- One half of a short link between two vertical hinges. Two of these blocks, end to end, keep a top and a bottom plate apart and rigid.
- Datum: the link's centre, x along the link, y to the rear, z up.
- Plates: 3 mm steel, with their inner faces at z = ±11 mm. They may be drilled to suit the block.
- Hinge pin at x = 35 mm. A knuckle with a round nose, 12 mm thick, swings ±45° about it.
- The other block begins just beyond x = 0.
- Front face, y = −10 mm: a steel strip joins both blocks, with M4 threads at x = 6 and 25 mm, z = 0.
- Rear face, y = 10 mm: an upright strip is screwed on with two M4 screws at x = 15.5 mm, z = ±5 mm.
- Load: 14 N m of twist about x, passed from pin to pin, 70 mm apart.
- 20 a year.

The twist is the hard part. With the plates' middles 25 mm apart, 14 N m puts 560 N across each plate at either pin. Over 70 mm that is a couple of 39 N m in each plate, in opposite directions, and the blocks must carry it from one plate to the other. Screws in clearance holes would slip.

I key each block with 6 mm dowels at (18, −4) and (6, 4). The front strip and the plates are too thin to keep the two blocks from rolling opposite ways about x, so I let each block take half the couple between its own two seats, √(12² + 8²) = 14.4 mm apart. That is 39 / 2 / 14.4 = 1.35 kN at each seat, in either plate. The cross screw at x = 6 crosses the inner seat, so that seat gets two short dowels, one from each end.

The block is 6061 aluminium, milled from bar, with both seats reamed through in one set-up. The plates are then reamed through them. Its end is hollowed to a 6.4 mm radius and opens at 48° to each side, so the nose has 0.4 mm of play and 3° to spare. An M3 thread in top and bottom holds each plate down. The block is symmetrical in height, so the same piece serves both ends.

The part in build123d (millimetres):

```python
"""Hinge leaf. Half the link: its end is hollowed for a knuckle, and its rear face carries an upright strip."""

import math
from build123d import *

def polar(radius, angle, centre=(0, 0)):
    return (centre[0] + radius * math.cos(math.radians(angle)), centre[1] + radius * math.sin(math.radians(angle)))


def heading(a, b):
    return math.degrees(math.atan2(b[1] - a[1], b[0] - a[0]))


def sin(angle):
    return math.sin(math.radians(angle))


def cos(angle):
    return math.cos(math.radians(angle))


def tan(angle):
    return math.tan(math.radians(angle))


CLEAR = {2.5: 2.9, 3: 3.4, 4: 4.5, 5: 5.5, 6: 6.6}
PIN_PRESS = 0.02
LINK_L = 70
SWING = 45
KNUCKLE_T = 12
LEAF_H, LEAF_T, LEAF_GAP, LEAF_END, LEAF_PLAY = 22, 20, 1.5, 33, (0.4, 3)  # play: round the knuckle's nose, and in degrees past the swing
LEAF_BOLTS, BRACKET_AT, BRACKET_SCREWS, BRACKET_THREAD = (6, 25), 15.5, (-5, 5), (7.6, 8.8)
LINK_SCREW, LINK_THREAD = 25, (6, 7)  # place; depths of thread and hole
LINK_DOWEL, LINK_DOWEL_D = (18, -4), 6  # with LEAF_DOWEL, it carries the couple from plate to plate
LEAF_DOWEL = (LEAF_BOLTS[0], 4)
FLIP = Rot(180, 0, 0)
SIDES = (1, -1)  # top and bottom


def profile(corners, plane=Plane.XY):
    """A polygon on a plane; a corner's third number rounds it."""
    area = sum(a[0] * b[1] - a[1] * b[0] for a, b in zip(corners, [*corners[1:], corners[0]]))
    corners = corners if area > 0 else corners[::-1]
    turns = []
    for before, corner, after in zip([corners[-1], *corners], corners, [*corners[1:], corners[0]]):
        way_in, way_out = heading(before, corner), heading(corner, after)
        angle = (way_out - way_in + 180) % 360 - 180
        radius = corner[2] if len(corner) > 2 else 0
        back = radius * abs(math.tan(math.radians(angle / 2)))
        middle = polar(math.copysign(radius / cos(angle / 2) - radius, angle), way_in + angle / 2 + 90, corner)
        turns.append((polar(-back, way_in, corner), middle, polar(back, way_out, corner)))
    with BuildSketch() as sketch:
        with BuildLine():
            for (start, middle, end), (next_start, _, _) in zip(turns, [*turns[1:], turns[0]]):
                if math.dist(start, end) > 1e-4:
                    ThreePointArc(start, middle, end)
                if math.dist(end, next_start) > 1e-4:
                    Line(end, next_start)
        make_face()
    return plane * sketch.sketch


def level(z):
    return Plane.XY.offset(z)


def facing_y(y):
    """Sketch (x, z), extrude along -y."""
    return Plane.XZ.offset(-y)


def bore(diameter, places, plane=Plane.XY, depth=None, lead_in=0):
    """Holes square to a plane: through all, or to a depth below it (above, if negative)."""
    for place in places:
        mouth = plane.location * Pos(*place) * (FLIP if depth and depth < 0 else Pos())
        with Locations(mouth):
            if depth is None:
                Cylinder(diameter / 2, 1000, mode=Mode.SUBTRACT)
            else:
                Cylinder(diameter / 2, abs(depth), align=(Align.CENTER, Align.CENTER, Align.MAX), mode=Mode.SUBTRACT)
            if lead_in:
                Cone(diameter / 2, diameter / 2 + lead_in, lead_in, align=(Align.CENTER, Align.CENTER, Align.MAX), mode=Mode.SUBTRACT)


LEAF_OUT = LEAF_T / 2

radius, spread = KNUCKLE_T / 2 + LEAF_PLAY[0], SWING + LEAF_PLAY[1]
apex = LINK_L / 2 - radius / sin(spread)
half = [(LEAF_GAP / 2, -LEAF_OUT, 0.5), (LEAF_END, -LEAF_OUT, 0.5), (LEAF_END, (apex - LEAF_END) * tan(spread), 0.5)]
with BuildPart() as part:
    extrude(profile([*half, (apex, 0, radius), *[(x, -y, r) for x, y, r in half[::-1]]]), LEAF_H / 2, both=True)
    bore(LINK_DOWEL_D - PIN_PRESS, [LINK_DOWEL, LEAF_DOWEL])
    for side in SIDES:
        for diameter, depth in zip((3, 2.5), LINK_THREAD):
            bore(diameter, [(LINK_SCREW, 0)], level(side * LEAF_H / 2), side * depth)
    for diameter, depth in zip((4, 3.3), BRACKET_THREAD):
        bore(diameter, [(BRACKET_AT, z) for z in BRACKET_SCREWS], facing_y(LEAF_OUT), -depth)
    bore(CLEAR[4], [(x, 0) for x in LEAF_BOLTS], Plane.XZ)

result = part.part
```
